- Holds one folding propeller blade on a drone's motor and is its pivot.
- Datum: top face of the motor's bell, z = 0.
- Bell: M2 x 0.4 thread from z = -0.5 to -2.5, under a plain entry 2.1 across. The windings are below, so nothing may pass z = -2.5.
- Blade: bore 2.9 mm; the seat for a head is at z = 3.07, in a recess 4.3 across that ends at z = 5.
- The blade must stay free to swing when the screw is tight.
- Load: 41 N sideways from the blade at 8,600 rpm, about half way up its bore, and vibration.
- The user changes blades with one small key. Threadlocker may be used.
- 480,000 a year.

To be tight and yet leave the blade free, the screw needs a shoulder. It is 2.7 across and 3.15 long, stands on the bell, and leaves 0.08 between head and blade. The bore has 0.1 of play a side.

The blade's 41 N acts about 1.6 above the bell, and so 2.1 above the first turn of thread that holds: 86 N mm. If the thread's root there took it all, at 1.51 across, it would see about 255 MPa, against a yield point of about 900. Class 10.9 steel has ample reserve for that and for tightening so small a thread.

The thread ends 2.5 below the shoulder, flush with the bell's inner face. The neck, 0.4 long, lets the shoulder seat fully.

The head is 4 across and 1.3 high and disappears in the blade's recess. A 1.5 mm hexagon socket, 1.2 deep, goes down almost to the shoulder, where there is still metal around it.

At nearly half a million a year it is cold headed, thread rolled, hardened and blackened.

The part in CadQuery (millimetres):

```python
"""Blade screw. The shoulder bears on the bell at z = 0, and leaves the blade free."""

import math

import cadquery as cq

BLADE_SCREW = dict(head=4, head_h=1.3, shoulder=2.7, shoulder_h=3.15, thread=2, thread_l=2.5)


def turned(*steps):
    """A round solid about an upright axis through steps (diameter, height)."""
    profile = [(0, steps[0][1]), *((d / 2, z) for d, z in steps), (0, steps[-1][1])]
    return cq.Workplane("XZ").polyline(profile).close().revolve(360, (0, 0, 0), (0, 1, 0))


s = BLADE_SCREW
top = s["shoulder_h"] + s["head_h"]
screw = turned((s["thread"], -s["thread_l"]), (s["thread"], -0.4), (s["thread"] - 0.26, -0.4), (s["thread"] - 0.26, 0), (s["shoulder"], 0), (s["shoulder"], s["shoulder_h"]),
               (s["head"], s["shoulder_h"]), (s["head"], top - 0.3), (s["head"] - 0.6, top))
key = cq.Workplane("XY", origin=(0, 0, top)).polygon(6, 1.5 / math.cos(math.pi / 6)).extrude(-1.2)  # 1.5 mm key

result = screw.cut(key)
```
